- Carries a NEMA 23 stepper behind the thin floor of a linear axis, so that motor and pulley go in as one unit.
- Datum: motor axis, on the back of the floor; x along the belt.
- Motor: pilot 38.1 mm, clearance holes for M5 on a 47.14 mm square, flange 5 mm thick, shaft 21 mm long from the flange.
- Floor: 4 mm thick, with a 26 mm hole for the pulley and countersunk M4 holes at x ±29.5, y ±13.
- The belt runs with its middle 14.5 mm in front of the datum plane and pulls with up to 195 N. Motor torque reaches 1.2 N m.
- The part must pass a 76 × 64 mm window and sit inside one of 74 × 62 mm.
- 600 a year.

The motor's pilot is larger than the floor's pulley hole, and the floor is too thin for M5 threads. A separate plate takes both jobs. I mill it from 6.35 mm 6061 plate, 70 × 58 mm, which leaves 2 mm all round in the tighter window.

Thickness is a balance. The M5 × 10 screws need 5 mm of thread past the flange. But every millimetre of plate pulls the shaft back: at 6.35 mm its tip still reaches 14.65 mm, the middle of the belt.

The pilot bore is 38.2 mm with a lead-in, made in the same set-up as the motor's threads, so that the shaft stands true to its screws. The M4 threads lie at the ends, where they resist the belt best: 195 × 14.5/59 = 48 N on a pair. M4 × 10 screws end just inside the plate, clear of the motor.

CAD program (CadQuery, mm):

```python
"""Motor mount."""

import cadquery as cq

PLATE = 6.35
LEAD_IN = 0.4  # chamfer at the mouth of a bore that fits
MOTOR_HOLES = 47.14
MOTOR_PILOT = 38.1
PILOT_BORE = MOTOR_PILOT + 0.1
MOUNT_L = 70
MOUNT_W = 58
MOUNT_HOLES = (59, 26)
MOTOR_SCREW_D = 5
MOUNT_SCREW_D = 4

mount = (
    cq.Workplane("XY", origin=(0, 0, -PLATE))
    .box(MOUNT_L, MOUNT_W, PLATE, centered=(True, True, False))
    .edges("|Z")
    .fillet(3)
    .faces(">Z")
    .workplane(origin=(0, 0, 0))
    .hole(PILOT_BORE)  # NEMA 23 pilot
    .faces("<Z")
    .edges(cq.selectors.RadiusNthSelector(-1))
    .chamfer(LEAD_IN)
    .faces(">Z")
    .workplane(origin=(0, 0, 0))
    .rarray(MOTOR_HOLES, MOTOR_HOLES, 2, 2)
    .hole(MOTOR_SCREW_D)
    .faces(">Z")
    .workplane(origin=(0, 0, 0))
    .rarray(*MOUNT_HOLES, 2, 2)
    .hole(MOUNT_SCREW_D)
)

result = mount
```
